Background: a vane pump needs the piece that carries its vanes round. 3,000 are made a year.

Requirements:
- Turn inside an oval ring, 18 mm wide, whose bore radius varies between 28 and 31.5 mm, twice a turn. Total side play 0.04 mm.
- Carry twelve radial vanes, 2 mm thick and 10 mm high, whose tips follow the ring. Either direction of rotation.
- Take 59 N m from a shaft spline with 26 teeth, module 0.8, 25° pressure angle and 22.4 mm tip diameter, and be free to float along it.
- Let oil at 160 bar reach the vanes' feet from a groove in the wall on each side of the piece, between 15.75 and 19.25 mm radius.
- Leakage oil stands at both ends of the spline; its pressure should be even.
- Slot walls see the full pressure come and go twice a turn, and both side faces rub on an oil film.

The slot roots are the weak point: they are bent twice a turn at full pressure. That calls for a tough core under a hard surface, so I turn the rotor from 16MnCr5, broach the spline, case harden it and grind faces and slots.

A diameter of 55 mm leaves 0.5 mm to the ring at its narrowest. At the widest point a vane stands 4 mm out and 6 mm stays in its slot. The slots are 2.03 mm wide, which gives 0.03 mm of play.

Each slot ends in a 3.5 mm hole centred at 19 mm radius. It rounds the root, overlaps the oil groove and leaves 0.75 mm under the vane's foot at its lowest, 18 mm. Between hole and spline 5.9 mm of steel remains.

The width is 17.96 mm. The bore lacks two opposite teeth, and through these gaps the leakage pressure evens out between the two sides.

The part in CadQuery (millimetres):

```python
"""Front rotor."""

import math
import cadquery as cq

width, rotor_d, teeth, root_r, root_d = 18, 55, 26, 19, 3.5
VANES = 12
ROTOR_TURN = 45
SLOT_W, SIDE_PLAY = 2.03, 0.04
MODULE, PRESSURE_ANGLE, SPLINE_PLAY = 0.8, 25, 0.1


def polar(r, angle):
    return r * math.cos(math.radians(angle)), r * math.sin(math.radians(angle))


def spline(tip_d, root_d, play=0, doubled=()):
    """An involute section; each tooth in doubled is one with the next."""
    angle = math.radians(PRESSURE_ANGLE)
    base = MODULE * teeth / 2 * math.cos(angle)

    def half_tooth(r):
        roll = math.acos(min(base / r, 1))
        return math.degrees((math.pi / 2 + play / MODULE) / teeth + math.tan(angle) - angle - math.tan(roll) + roll)

    radii, step = (root_d / 2, (root_d + tip_d) / 4, tip_d / 2), 360 / teeth
    section = cq.Workplane("XY").moveTo(*polar(radii[0], -half_tooth(radii[0])))
    for k in (k for k in range(teeth) if k - 1 not in doubled):
        first, last = step * k, step * (k + (k in doubled))
        up, down = ([polar(r, at + side * half_tooth(r)) for r in radii] for at, side in ((first, -1), (last, 1)))
        section = (
            section.threePointArc(up[1], up[2])
            .threePointArc(polar(radii[2], (first + last) / 2), down[2])
            .threePointArc(down[1], down[0])
            .lineTo(*polar(radii[0], last + step - half_tooth(radii[0])))
        )
    return section.close()


# Major and minor diameter of the rotor's spline
major, minor = MODULE * (teeth + 2.4), MODULE * (teeth - 1.6)
height = width - SIDE_PLAY

# It lacks two teeth: the gaps even out the drain pressure on the rotor's two sides
rotor_bore = (
    spline(major, minor, SPLINE_PLAY, doubled=(0, teeth // 2))
    .extrude(height)
    .rotate((0, 0, 0), (0, 0, 1), -ROTOR_TURN)
)

slot_roots = cq.Workplane("XY").polarArray(root_r, 0, 360, VANES).circle(root_d / 2).extrude(height)
slots = (
    cq.Workplane("XY")
    .polarArray(root_r + rotor_d / 4, 0, 360, VANES)
    .rect(rotor_d / 2, SLOT_W)
    .extrude(height)
)

result = (
    cq.Workplane("XY")
    .circle(rotor_d / 2)
    .extrude(height)
    .cut(rotor_bore)
    .cut(slot_roots)
    .cut(slots)
)
```
